Needed: enough for 30,000 cards a year, each with two flat solid-state drives. A thermal pad presses on top of each drive, and this part backs the drive up from below so that it doesn't bow. Lengths run from the drive's contact edge.

- The drive is 22 mm wide and 80 or 110 mm long. Its underside is 2.45 mm over a flat board.
- Some drives have a bare underside; others carry parts 1.35 to 1.5 mm high there. The user must be able to adapt the support to either without tools.
- The socket ends at 4 mm. The chips lie between 15 and 90 mm.
- A hexagonal support, 5 mm across flats, stands on the centre line at 80 or 110 mm, and a nut driver must reach round it.
- The load is up to 35 N, spread along the drive.
- Heat should also pass down into the board.

The gap is 2.45 mm under a bare drive but only 0.95 to 1.1 mm under one with parts below. One thickness can't suit both, so I split the support into two equal layers of 1.35 mm. Both together are squeezed 9% under a bare drive. With the upper one peeled off, the other is squeezed 19 to 30%.

The material is a soft, self-tacky silicone gap filler, which follows uneven parts, clings without glue and conducts 1.5 W/mK. Two layers pass heat to the board at about 1 K/W.

Each layer is a 94 x 18 mm strip, laid from 10 to 104 mm, so it backs all the chips and stays inside the drive's width. An 8 mm hole, 70 mm from the strip's socket end, clears the support of an 80 mm drive and its nut driver. One strip therefore serves both lengths. It is cut from sheet on a steel-rule die, with corners rounded to 1 mm.

The model, in OpenSCAD:

```openscad
// Spacer. Origin: the middle of the strip's underside, 57 mm from the drive's contact edge; x runs away from the socket.

$fn = 96;

drive_lengths = [80, 110];
strip_x = 10;  // a drive lies between strips of soft gap filler, which suit both lengths
strip_l = 94;
strip_w = 18;
pad_r = 1;
spacer_t = 1.35;
spacer_hole_x = drive_lengths[0] - strip_x;  // room for the standoff of a 2280 drive and its nut driver
spacer_hole_d = 8;
eps = 0.01;

module pad(length, width, thickness) {
    linear_extrude(thickness)
        offset(r = pad_r)
            offset(delta = -pad_r)
                square([length, width], center = true);
}

module spacer() {
    difference() {
        pad(strip_l, strip_w, spacer_t);
        translate([spacer_hole_x - strip_l / 2, 0, -eps])
            cylinder(d = spacer_hole_d, h = spacer_t + 2 * eps);
    }
}

spacer();
```
